This member closes the lower right side of a tracked survey robot, outside the rubber track. x runs forward from the frame's middle, y to the left from the centreline, z up from the floor.

- Two posts, 30 x 30 mm, stand on it at z 180, at x -375 and 375, y -320. Each has an M8 thread, 22 mm deep, up its centre.
- A 30 x 30 mm cross rail butts against its inner side (y -305) at x -412, z 165, with the same thread in its end.
- A 5 mm plate lies on its outer side (y -335), with 6.6 mm holes at x -272, -222 and -172, z 165. The plate brings 720 N along x, acting at z 125.
- The track's edge runs at y -300.
- It comes off with hand tools whenever the track is changed.
- Mud and rain. Ten a year.

The posts and the cross rail are 30 mm wide, and the plate needs three fixings along the rail's side. I use slotted 30 x 30 mm profile in 6063-T6. The outer slot takes M6 nuts wherever the plate's holes fall, so that side needs no threads.

The rail is sawn to 817 mm, from x -427 to 390, so it ends flush with the cross rail and the front post. Its inner face stays 5 mm clear of the track.

Three 8.5 mm holes take the M8 screws, two from below and one from outside. A slot's lips are only 2.1 mm thick, a weak seat for an M8 head, so each hole is counterbored 13.5 mm wide down to the slot's floor, 9 mm deep. An M8 x 40 then crosses 21 mm of rail and reaches 19 mm into the neighbour's thread. Three screws and the plate's fixings free the rail. The sawn ends are broken by 0.3 mm, because hands meet them.

CAD program (FreeCAD, mm):

```python
"""Right lower rail. x is the brief's; y and z run from the rail's own axis, which lies at y -320, z 165."""

import FreeCAD as App
import Part
from FreeCAD import Vector

X, Y, Z = Vector(1, 0, 0), Vector(0, 1, 0), Vector(0, 0, 1)
EDGE_BREAK = 0.3  # brushed onto the sawn ends
BAR = 30
SLOT_W, SLOT_LIP, SLOT_ROOM, SLOT_DEPTH, SLOT_WALL, SLOT_FLOOR = 8.2, 2.1, 16.5, 9, 3, 8.7
BAR_CORE, BAR_CORNER = 6.8, 2  # the radii of the section are flats
BAR_HOLE, BAR_COUNTERBORE = 8.5, 13.5
FRAME_L = 780
POST_X = (FRAME_L - BAR) / 2
REAR_X = -412  # the rear rail clears the track with the idler drawn right back


def drilled(shape, mouths, d, depth):
    """Flat-bottomed holes, each from its mouth down against the side it faces."""
    for point, way in mouths:
        shape = shape.cut(Part.makeCylinder(d / 2, depth, point, -way))
    return shape.removeSplitter()


def bar_outline():
    """Corners of the profile's section, counter-clockwise."""
    h, lip = BAR / 2, BAR / 2 - SLOT_LIP
    slot = [(h, SLOT_W / 2), (lip, SLOT_W / 2), (lip, SLOT_ROOM / 2), (lip - SLOT_WALL, SLOT_ROOM / 2), (h - SLOT_DEPTH, SLOT_FLOOR / 2)]
    quarter = [*slot[::-1], (h, h - BAR_CORNER / 2), (h - BAR_CORNER / 2, h), *[(y, x) for x, y in slot]]
    return [(x * c - y * s, x * s + y * c) for c, s in ((1, 0), (0, 1), (-1, 0), (0, -1)) for x, y in quarter]


def make_bar(start, end, bores):
    """A length of profile along x, with its counterbored holes as (x, side of the head)."""
    points = [Vector(start, y, z) for y, z in bar_outline()]
    section = Part.Face(Part.makePolygon(points + points[:1]))
    bar = section.extrude(X * (end - start))
    bar = bar.cut(Part.makeCylinder(BAR_CORE / 2, end - start, X * start, X))
    end_edges = [e for e in bar.Edges if e.BoundBox.XLength < 0.01]
    bar = bar.makeChamfer(EDGE_BREAK, end_edges)
    mouths = [(X * x + way * (BAR / 2), way) for x, way in bores]
    bar = drilled(bar, mouths, BAR_HOLE, BAR)
    return drilled(bar, mouths, BAR_COUNTERBORE, SLOT_DEPTH)


side = -1
out = Y * side

result = make_bar(REAR_X - BAR / 2, FRAME_L / 2, [(REAR_X, out), (-POST_X, -Z), (POST_X, -Z)])
Part.show(result)
```
